- Carries the cam roller that opens a tool magazine's door. Heights are from the door's top face.
- Door: 2 mm sheet of 304 with a 6 mm hole for this part.
- Roller: sealed 626 ball bearing, bore 6 mm, outside 19 mm, 6 mm wide, inner ring 10.2 mm outside. It must turn freely, stay on, and be replaceable.
- Cam: a fixed plate from 8.75 to 13.75 mm high, which the roller should meet at mid-width.
- Side force from the cam: about 29 N at most, where the door spring pulls with 30 N at 81 mm from the pivot and the cam pushes at 84 mm.
- A casting passes 22.75 mm above the door.
- Coolant mist and chips; one stroke out and back per tool change.
- Yearly need: 300.

The cam's middle is 11.25 mm above the door, so a 6 mm wide roller has to start at 8.25 mm. That is the height of the stud's shoulder. The shoulder is 9 mm across, less than the 10.2 mm inner ring, so it cannot rub on the seal or the outer ring.

Above it, a 5.99 mm pin takes the bearing's bore. A groove 0.8 mm wide and 5 mm across holds an E-clip directly over the bearing, so a worn roller comes off without cutting the weld. The tip ends at 16.75 mm, 6 mm under the casting.

The foot is a 5.9 mm spigot, 2 mm long, flush with the back of the sheet for a plug weld. That is why the stud is turned from 304 like the door. The highest bending stress is at this spigot: 29 N x 11.25 mm / 20 mm³ = 16 MPa, which 304 takes without hardening.

The part in build123d (millimetres):

```python
"""Roller stud."""

from build123d import *

STOUT_SHEET = 2
HOOD_LOW = 173
GUARD_H = 155
DOOR_RING_T = 2
DOOR_PLAY = 0.25
DOOR_Z = GUARD_H + DOOR_RING_T + DOOR_PLAY
DOOR_TOP = DOOR_Z + STOUT_SHEET
ROLLER = (6, 19, 6, 10.2)  # sealed 626: bore, outside, width, inner ring
POST_SPIGOT = 6
CAM_T = 5
DOWN = (Align.CENTER, Align.CENTER, Align.MAX)


def turned(*profile, mode=Mode.ADD):
    """Revolves points of (diameter, z) about the z axis."""
    with BuildSketch(Plane.XZ) as section:
        Polygon(*[(d / 2, z) for d, z in profile], align=None)
    revolve(section.sketch, Axis.Z, mode=mode)


ROLLER_Z = HOOD_LOW - (CAM_T + ROLLER[2]) / 2

seat, pin = ROLLER_Z - DOOR_TOP, ROLLER[0] - 0.01
groove = seat + ROLLER[2]
with BuildPart() as stud:
    turned((0, 0), (9, 0), (9, seat), (pin, seat), (pin, groove), (5, groove), (5, groove + 0.8), (pin, groove + 0.8), (pin, groove + 2), (pin - 1, groove + 2.5), (0, groove + 2.5))
    Cylinder(POST_SPIGOT / 2 - 0.05, STOUT_SHEET, align=DOWN)

result = stud.part
```
